A ball carriage is stored without its steel rail, and this part fills the rail's place so that no ball drops out; a fitter then butts it against the steel rail and pushes the carriage across by hand. Measured from the rail's centre plane and seat, the 8 mm balls run 18.5 mm out at heights of 17.5 and 28 mm, two ball retainers reach in to 13 mm between the rows, and the channel is 37.8 mm wide with its roof at 35.2 mm. The carriage weighs 3.3 kg, is 141 mm long over its end plates and has rubber lips that rub flanks 18.5 mm out; 20,000 are needed a year.

The load is only the carriage's weight, so polypropylene will do, and the yearly number pays for a mould with two slides for the grooved flanks.

- **Length:** 220 mm leaves about 40 mm to grip at each end.
- **Grooves:** the lower pair sits at the steel rail's height, so the carriage crosses on the level. The upper pair has 0.3 mm of play, which keeps the push light.
- **Waist:** 12.5 mm from the centre, 0.5 mm behind the retainers, so they can't bow far enough to release a ball.
- **Ends:** the flanks taper in by 1.5 mm over 6 mm, so that the nose passes inside the lips.
- **Walls:** a trough on top and a hollow underneath leave mostly 2 to 3 mm of plastic, which limits sinking at the grooves.

The part in CadQuery (millimetres):

```python
"""Dummy rail."""

import math
import cadquery as cq

DRAFT = 0.6
BALL_D = 8  # graded a few microns over for preload; drawn at size
ROW_Y = 18.5
ROW_Z = (17.5, 28)
CONTACT_ANGLE = 45  # O arrangement
GROOVE_R = 4.15  # 0.52 x ball: about 64 kN dynamic and 110 kN static on the steel rail (ISO 14728)
GROOVE_SHIFT = (GROOVE_R - BALL_D / 2) * math.sin(math.radians(CONTACT_ANGLE))
RAIL_GROOVES = [(ROW_Y + GROOVE_SHIFT, z - way * GROOVE_SHIFT) for z, way in zip(ROW_Z, (-1, 1))]
WAIST_Y = 12.5
HEIGHT = 60
END_Y = 40.5
DUMMY_L, DUMMY_H, DUMMY_WALL = 220, 33.3, 2.4
DUMMY_PLAY = 0.3  # over the upper rows; the carriage rests on the lower ones
DUMMY_HEAD_Y = 17.5
DUMMY_SIDE = [(20, 0), (20, 7.6), (17.7, 8.8), (17.7, 9.3), (ROW_Y, 10.1)]
DUMMY_TROUGH = [(14.5, DUMMY_H), (13, 31.3), (12.7, 29.5), (10.3, 27), (10.1, 18)]
DUMMY_HOLLOW = [(17.8, 0), (17.6, 6), (15.4, 7.2), (15.2, 11.8), (12, 15.8)]
LEAD_L, LEAD_IN = 6, 1.5


def both_sides(points):
    """A half outline, followed by its mirror image."""
    return [*points, *[(-y, z) for y, z in reversed(points)]]


def dummy_flank(x=0):
    """One flank from foot to head, left open: two ball grooves and the waist between them."""
    (y, low), (_, high) = RAIL_GROOVES
    high += DUMMY_PLAY
    root = y - GROOVE_R
    slope = root - WAIST_Y
    diagonal = GROOVE_R * math.sqrt(0.5)
    lip_z = low - math.sqrt(GROOVE_R**2 - (y - ROW_Y) ** 2)
    head_z = high + math.sqrt(GROOVE_R**2 - (y - DUMMY_HEAD_Y) ** 2)
    return (
        cq.Workplane("YZ", origin=(x, 0, 0))
        .polyline(DUMMY_SIDE)
        .lineTo(ROW_Y, lip_z)
        .threePointArc((y - diagonal, low - diagonal), (root, low))
        .lineTo(WAIST_Y, low + slope)
        .lineTo(WAIST_Y, high - slope)
        .lineTo(root, high)
        .threePointArc((y - diagonal, high + diagonal), (DUMMY_HEAD_Y, head_z))
        .lineTo(DUMMY_HEAD_Y, DUMMY_H)
    )


def dummy_leads():
    """What is cut from both flanks at each end, so that the nose passes inside the lips."""
    outline = dummy_flank(DUMMY_L / 2 - LEAD_L).lineTo(END_Y, DUMMY_H).lineTo(END_Y, 0).close().val()
    lead = cq.Solid.extrudeLinear(cq.Face.makeFromWires(outline), cq.Vector(2 * LEAD_L, -2 * LEAD_IN, 0))
    return cq.Workplane(obj=lead).mirror("YZ", union=True).mirror("XZ", union=True)


def dummy_blank():
    """The dummy rail's outside: the rail's ball grooves, and drafted, tapered ends."""
    top = DUMMY_L / 2 - HEIGHT * math.tan(math.radians(DRAFT))
    ends = (
        cq.Workplane("XZ")
        .polyline(both_sides([(DUMMY_L / 2, 0), (top, HEIGHT)]))
        .close()
        .extrude(END_Y, both=True)
    )
    return (
        dummy_flank()
        .lineTo(0, DUMMY_H)
        .lineTo(0, 0)
        .close()
        .extrude(DUMMY_L, both=True)
        .mirror("XZ", union=True)
        .intersect(ends)
        .cut(dummy_leads())
    )


def dummy_room(side):
    """The trough on top or the hollow underneath; its ends lean in from the mouth."""
    mouth, floor = side[0][1], side[-1][1]
    end = DUMMY_L / 2 - DUMMY_WALL
    ends = (
        cq.Workplane("XZ")
        .polyline(both_sides([(end, mouth), (end - abs(floor - mouth) * math.tan(math.radians(1)), floor)]))
        .close()
        .extrude(END_Y, both=True)
    )
    return (
        cq.Workplane("YZ")
        .polyline(both_sides(side))
        .close()
        .extrude(DUMMY_L, both=True)
        .intersect(ends)
    )


result = dummy_blank().cut(dummy_room(DUMMY_TROUGH)).cut(dummy_room(DUMMY_HOLLOW))
```
